- Carries one rotor of a 40 kg spraying drone out from its hinge, with the motor's leads inside.
- Datum: the tube's inner end, against a shoulder in the hinge socket.
- The socket's sleeve, bored 35.25, covers x 0 to 42. It is glued and has 4 mm blind rivets at x 28 from above and x 7 from below.
- The motor pod clamps a 35 mm diameter from x 430 to its end stop at x 482. A 5 mm peg enters from above at x 462.
- The rotor's axis is at x 534. It lifts 164 N in the worst manoeuvre.
- The leads lie in waves and need a clear bore of 27 mm.
- Rain, spray chemicals and knocks; the owner mends it.
- 1,500 a year.

The worst place is the upper rivet hole at x 28: 164 N × 0.506 m = 83 N m. A 35 mm tube with a 1.5 mm wall has a section modulus of 1,268 mm³, or about 1,120 with the hole, so it sees some 75 MPa. 6061-T6 yields at about 240 MPa.

Stiffness matters as much to a rotor. From the sleeve's mouth, the end rises about 4 mm under the full load. The bore is 32 mm, which gives the leads 5 mm more than they need.

I saw it to 482 mm from drawn stock and anodise it, so the owner can also cut a spare. Only three holes are drilled, each through one wall: two of 4.1 mm for the rivets and one of 5.3 mm for the peg, which sets the pod upright. No bolt crosses the bore to chafe the leads.

The part in CadQuery (millimetres):

```python
"""Arm tube."""

import cadquery as cq

ARM_LENGTH = 556  # hinge to motor axis, along the tube
HEAD_FRONT = 22
TUBE_RIVETS, RIVET_HOLE = [(50, 1), (29, -1)], 4.1  # along the arm, and from above or below; none crosses the leads' way
TUBE_D, TUBE_WALL = 35, 1.5
TUBE_STOP = -52
TUBE_LENGTH = ARM_LENGTH + TUBE_STOP - HEAD_FRONT
PEG_X = -72
PEG_HOLE = 5.3


tube = (
    cq.Workplane("YZ")
    .circle(TUBE_D / 2)
    .circle(TUBE_D / 2 - TUBE_WALL)
    .extrude(TUBE_LENGTH)
)

for x, side in TUBE_RIVETS:
    place = cq.Plane(origin=(x - HEAD_FRONT, 0, side * TUBE_D / 2), xDir=(1, 0, 0), normal=(0, 0, side))
    tube = tube.cut(cq.Workplane(place).circle(RIVET_HOLE / 2).extrude(-5))

tube = tube.cut(
    cq.Workplane("XY", origin=(ARM_LENGTH + PEG_X - HEAD_FRONT, 0, TUBE_D / 2))
    .circle(PEG_HOLE / 2)
    .extrude(-5)
)

result = tube
```
